Inside a track frame, a grease cylinder that tensions the track pushes rearward with up to 24 kN, and this piece must pass that thrust into the frame's two side walls, 105 mm apart, and its roof, 46.7 mm above the cylinder's axis. The walls end 37.5 mm above that axis and keep this distance only down to 6 mm above it; from there a joggle leads each 4.8 mm outward, ending 10.5 mm below the axis. The cylinder ends in a flat face of 52 mm diameter with a spigot 25 mm across and 15 mm long, which must be centred and kept from pulling out. A roller turns below, its axis 82.5 mm under the cylinder's and 5 mm ahead of the thrust face: its two treads have a radius of 65 mm and start 38.5 mm either side of the middle, with a narrower waist between them. Plan for 600 a year, in a space open to mud.

Here bending between the walls decides the thickness. Counting only the side welds, 24 kN gives a moment of 490 N m across the spigot's hole, and 15.88 mm S355 plate then sees about 245 MPa. At 12.7 mm it would be near 400 MPa, past yield. The ears follow the walls' joggle and stand nowhere more than 0.6 mm off it. Straight sides would stand 4.7 mm off at the foot. Only 31.6 mm of each would fit tight, centred 21.7 mm above the thrust, and the side welds alone would see 224 MPa, where welds in S355 bear some 250 MPa. With the joggle followed, 47.5 mm of each side can be welded, centred 13.8 mm above the thrust, which tilts the plate with 330 N m. Side fillets of 3 mm throat on both faces, 15.9 mm apart, see 42 MPa from the thrust; the tilting adds 55 MPa along it and 18 MPa up or down at the welds' ends. That makes 99 MPa in all. The side welds thus hold alone if they run full length on both faces, and the weld to the roof is a reserve.

The outline is laser-cut. Its ears stop 10 mm below the axis, which leaves more than 7 mm above the roller's treads. Between the treads a tongue reaches down to 28 mm. It restores section under the hole and gives length for an M8 set screw, which enters from the lower edge at mid-thickness and grips the spigot. The hole is 25.3 mm, for an easy push fit. The upper corners are cut by 8 mm to clear the roof's bends. Across the ears' feet the plate measures 113.9 mm, more than the 105 mm between the walls' upper parts, so walls pushed up into the roof couldn't pass it. The frame's designer is asked to have both walls set first and this plate brought in between them from below.

CAD program (FreeCAD, mm):

```python
"""Bulkhead. Takes the grease cylinder's thrust; drawn about the tensioner's axis."""

import FreeCAD as App
import Part
from FreeCAD import Vector

T5 = 4.76
T16 = 15.88
PIN_PLAY = 0.3
FRAME_HALF = 62
FRAME_TOP = 237
LOWER_IN, UPPER_IN = FRAME_HALF - T5, FRAME_HALF - 2 * T5  # the walls' inner faces below and above the joggle
EAR_PLAY = 0.3  # clears the joggle's lower bend
BULKHEAD_LOW = 157.5
SET_SCREW_D = 8
TENSION_Z = 185.5
SPIGOT_D = 25

top, low = FRAME_TOP - T5 - TENSION_Z, BULKHEAD_LOW - TENSION_Z
half = [(24, low), (32, -10), (LOWER_IN - EAR_PLAY, -10), (UPPER_IN, 3), (UPPER_IN, top - 8), (UPPER_IN - 8, top)]  # the ears follow the joggle
points = [Vector(x, y, 0) for x, y in half + [(-w, z) for w, z in reversed(half)]]
plate = Part.Face(Part.makePolygon(points + points[:1])).extrude(Vector(0, 0, T16))
plate = plate.cut(Part.makeCylinder((SPIGOT_D + PIN_PLAY) / 2, T16))
plate = plate.cut(Part.makeCylinder(SET_SCREW_D / 2, -low, Vector(0, 0, T16 / 2), Vector(0, -1, 0)))  # M8 set screw

result = plate
Part.show(result)
```
